The middle joint of a prosthetic finger turns on this pin, wet with sweat at times, and 4,000 are needed a year. From the finger's centre plane, the first segment's two thin lugs have 3 mm holes from 4.5 to 5.8 mm on each side, the end segment's bronze bushes have 3.05 mm bores from 2.7 to 4.3 mm, and a torsion spring of 3.8 mm inside diameter lies between them. The joint bends 87° and carries 490 N across the pin; the lugs must not spread, a clinic must be able to take the joint apart, and nothing may stand more than 2 mm beyond the lugs.

A plain pressed pin would let the lugs spread and would be hard to remove. I turn a headed pin from stainless 303, which machines cleanly, and tap its other end for an M2 screw. The sulphur in 303 makes it pit sooner in salt sweat than 304 does, so the clinic should look for pits whenever the joint is apart, and replace a pitted pin.

The shank is 2.98 mm in diameter and 11.6 mm long, exactly the width over the lugs. The screw's head therefore tightens on the pin's end and holds the lugs without pinching the joint. The pin's own head is 4.4 mm wide and 1.2 mm high, with a bevelled rim. The shank is 0.02 mm loose in the lugs, so with a smooth head the pin could turn with the screw, and the clinic couldn't count on tightening or undoing it. I therefore cut a slot right across the head, 0.6 mm wide and 0.6 mm deep, in which a 0.5 x 3 mm screwdriver blade holds the pin still.

Each side carries 245 N over 1.8 mm between the middles of lug and eye, or about 440 N mm. The thread weakens the section there to about 2.07 mm³, which gives 210 MPa. Soft 303 yields at some 240 MPa, so the margin is small. The thread is 4.6 mm deep, enough for a 4 mm screw.

The part in CadQuery (millimetres):

```python
"""Joint pin, along z: z = 0 is under its head, on a lug's outer face; the finger's centre plane is at z = -5.8."""

import cadquery as cq

PIVOT_D = 3
OUTER_LUG = (4.5, 5.8)
PIN_HEAD_D, PIN_HEAD_H = 4.4, 1.2
PIN_SLOT_W, PIN_SLOT_DEPTH = 0.6, 0.6

TAP_DRILL = {2: 1.6}

PIN_THREAD, PIN_HOLE = 4.6, 5.5


def pin_profile(half):
    r, head = PIVOT_D / 2 - 0.01, PIN_HEAD_D / 2
    return [(r - 0.2, -2 * half), (r, -2 * half + 0.2), (r, 0), (head, 0), (head, PIN_HEAD_H - 0.6), (head - 0.6, PIN_HEAD_H)]


half = OUTER_LUG[1]

pin = (
    cq.Workplane("XZ")
    .polyline([(0, -2 * half), *pin_profile(half), (0, PIN_HEAD_H)])
    .close()
    .revolve(360, (0, 0), (0, 1))
)

# the drill with its point, and the thread
mouth, r = 2 / 2, TAP_DRILL[2] / 2
tapped = (
    cq.Workplane("XZ", origin=(0, 0, -2 * half))
    .polyline([(0, -1), (mouth, -1), (mouth, PIN_THREAD), (r, PIN_THREAD), (r, PIN_HOLE), (0, PIN_HOLE + 0.6 * r)])
    .close()
    .revolve(360, (0, 0), (0, 1))
)

# a screwdriver holds the pin here while its screw is turned
slot = cq.Workplane("XY", origin=(0, 0, PIN_HEAD_H)).box(PIN_SLOT_W, 2 * PIN_HEAD_D, 2 * PIN_SLOT_DEPTH)

result = pin.cut(tapped).cut(slot)
```
